A video antenna weighing 3.5 g stands at the tail of a quadcopter and gets knocked in every crash; its holder must give way and spring back. Two hexagon standoffs, 5 mm across flats and turned at random, rise 15.5 mm either side of the middle, 73 mm behind the aircraft's centre, and end at the top plate's underside. The antenna's stalk is 5.8 mm thick and leans back 38 degrees. Its axis passes 77.5 mm behind the centre at 2.75 mm below that plate. Measured down the stalk from that point, a 6.8 mm rim begins after 6 mm and should catch under the holder. The holder goes on from above before the top plate, without tools, and 4,000 are needed each year.

Giving way and springing back calls for a rubbery material, so I mould the holder in TPU. It then needs no screws: two round 5 mm bores stretch about 10 % over the standoffs, whichever way their flats lie. A 0.6 mm chamfer at the lower end of each bore helps them on.

The body is 5.5 mm high and fills the space just under the top plate, which keeps it from riding up. Along the stalk the socket's lowest edge lies 5.6 mm from the reference point, so the rim catches just beneath it.

The socket is square, 5.4 mm wide with rounded corners, and grips the 5.8 mm stalk on four sides. A round slanted hole would leave an undercut, while the flat sides of a square one let two mould pins meet and draw straight apart. Behind the socket the body runs on to 86 mm, leaving nearly 3 mm of wall at the top.

The part in CadQuery (millimetres):

```python
"""Antenna holder. x = y = 0 is the aircraft's centre and +y points to the tail; z = 0 is the holder's underside, 5.5 below the top plate."""

import cadquery as cq

DRAFT = 1
TAIL_POST = (15.5, 73)
POST_AF = 5
ANTENNA_Y = 77.5
ANTENNA_LEAN = 38
STALK_D = 5.8
HOLDER_H, HOLDER_LEAD = 5.5, 0.6  # its round bores stretch 10 % over the standoffs, however their flats lie
SOCKET_W, SOCKET_R = STALK_D - 0.4, 0.8  # a square socket grips the stalk on four sides and moulds without an undercut
HOLDER = [(20, 68.5, 3.5), (20, 78.5, 3), (9, 79.5, 4), (6, 86, 4)]


def outline(corners):
    """A flat face through corners (x, y, radius)."""
    points = [c[:2] for c in corners]
    face = cq.Sketch().polygon(points + points[:1])
    for x, y, r in corners:
        face = face.reset().vertices(cq.selectors.NearestToPointSelector((x, y, 0))).fillet(r)
    return face.reset()


def flipped(corners):
    return [(-c[0], *c[1:]) for c in corners]


def about_y(half):
    """Corners or holes of both sides, from those at +x."""
    return half + flipped([c for c in half[::-1] if c[0]])


TAIL_POSTS = about_y([TAIL_POST])

holder = (
    cq.Workplane("XY")
    .placeSketch(outline(about_y(HOLDER)))
    .extrude(HOLDER_H, taper=DRAFT)
    .pushPoints(TAIL_POSTS)
    .circle(POST_AF / 2)
    .cutThruAll()
)
holder = holder.faces("<Z").edges("%CIRCLE").edges(cq.selectors.RadiusNthSelector(0)).chamfer(HOLDER_LEAD)

socket = (
    cq.Workplane("XY", origin=(0, ANTENNA_Y, HOLDER_H / 2))
    .transformed(rotate=(-ANTENNA_LEAN, 0, 0))
    .placeSketch(cq.Sketch().rect(SOCKET_W, SOCKET_W).vertices().fillet(SOCKET_R).reset())
    .extrude(2 * HOLDER_H, both=True)
)

result = holder.cut(socket)
```
